A camera hangs beside a robot's tool end, 77 mm from the tool's axis, and needs a carrier; 200 a year. With heights from the camera's top face, the tool end offers a flat 40 mm from its axis, about 26 mm wide and reaching from −0.5 to +30 mm, with M3 threads 10.5 mm either side of the middle at +10 and +25 mm and an 11 mm cable hole at +20 mm. The camera has M3 threads at (−10, 10) and (10, −10) mm from its own axis, x pointing to the tool, and a plug in its middle; a two-part cover is clamped through 2.9 mm screws at (11, 23) and (−11, −23) mm, its upper half resting at +4 mm. A hand may push the cover sideways with 140 N, 69 mm below the camera's top.

The sideways push makes about 140 × 71 = 9,900 N·mm in the carrier over the camera, so I want one stiff piece without a joint. I mill it from 6061.

A block 30 mm wide and 30 mm high stands on the flat, a little wider than it, and takes four M3 screws through its 17 mm length. From its foot runs a 4 mm deck over the camera. At its root the deck is 30 mm wide, and the push gives 9,900 / 80 = 124 MPa, under half of what 6061-T6 bears before it yields.

Two wings, 8 mm wide, reach out to the cover's screws, with 6.5 mm fillets where they leave the deck. The cover's halves clamp them from both sides. An 11 mm hole through the block continues the cable hole, and a 12 mm hole in the deck lets the camera's plug through.

CAD program (FreeCAD, mm):

```python
"""Camera bracket. The origin lies on the tool's axis, 96 mm above the camera's top face; Z is up, X points from the camera to the tool, and the pod is the camera's cover."""

import math

import FreeCAD as App
import Part
from FreeCAD import Vector

CLEARANCE = {2: 2.4, 3: 3.4, 4: 4.5, 5: 5.5, 6: 6.6, 8: 9, 10: 11}
TOOL_FLAT, NECK_W, NECK_X, NECK_TOP, NECK_HOLE, NECK_HOLE_Z = -40, 30, -57, -66, 11, -76
NECK_SCREWS = [(y, z) for y in (-10.5, 10.5) for z in (-71, -86)]
POD_X = -77
POD_SEAM = -96
POD_DECK = 4
POD_SCREWS = [(11, 23), (-11, -23)]
CAMERA_SCREWS = [(-10, 10), (10, -10)]
CAMERA_PASS = 12
WING_R = 4
FILLET_R = 6.5
DOWN = Vector(0, 0, -1)
INWARD = Vector(1, 0, 0)


def drilled(places, d, depth, direction):
    return [Part.makeCylinder(d / 2, depth, Vector(*p), direction) for p in places]


def camera_deck():
    """The bracket from above: its neck, the camera's deck, and a wing to each pod screw."""
    w, r, f = NECK_W / 2, WING_R, FILLET_R
    m = f * (1 - math.sqrt(0.5))  # from a sharp corner to the middle of its fillet, in x and y
    back = POD_X - 15
    (x1, y1), (x2, y2) = [(POD_X + x, y) for x, y in POD_SCREWS]

    # two points make a line, three an arc
    outline = [
        [(TOOL_FLAT, -w), (TOOL_FLAT, w)],
        [(TOOL_FLAT, w), (x1 + r + f, w)],
        [(x1 + r + f, w), (x1 + r + m, w + m), (x1 + r, w + f)],
        [(x1 + r, w + f), (x1 + r, y1)],
        [(x1 + r, y1), (x1, y1 + r), (x1 - r, y1)],
        [(x1 - r, y1), (x1 - r, w + f)],
        [(x1 - r, w + f), (x1 - r - m, w + m), (x1 - r - f, w)],
        [(x1 - r - f, w), (back, w)],
        [(back, w), (back, y2)],
        [(back, y2), (x2, y2 - r), (x2 + r, y2)],
        [(x2 + r, y2), (x2 + r, -w - f)],
        [(x2 + r, -w - f), (x2 + r + m, -w - m), (x2 + r + f, -w)],
        [(x2 + r + f, -w), (TOOL_FLAT, -w)],
    ]
    edges = []
    for points in outline:
        points = [Vector(x, y, POD_SEAM) for x, y in points]
        curve = Part.Arc(*points) if len(points) == 3 else Part.LineSegment(*points)
        edges.append(curve.toShape())
    return Part.Face(Part.Wire(edges))


part = camera_deck().extrude(Vector(0, 0, NECK_TOP - POD_SEAM))
part = part.cut(Part.makeBox(60, 80, 40, Vector(NECK_X - 60, -40, POD_SEAM + POD_DECK)))

holes = drilled([(NECK_X, 0, NECK_HOLE_Z)], NECK_HOLE, 20, INWARD)
holes += drilled([(NECK_X, y, z) for y, z in NECK_SCREWS], CLEARANCE[3], 20, INWARD)
holes += drilled([(POD_X + x, y, POD_SEAM + POD_DECK) for x, y in POD_SCREWS + CAMERA_SCREWS], CLEARANCE[3], POD_DECK, DOWN)
holes += drilled([(POD_X, 0, POD_SEAM + POD_DECK)], CAMERA_PASS, POD_DECK, DOWN)
for hole in holes:
    part = part.cut(hole)

result = part.removeSplitter()
Part.show(result)
```
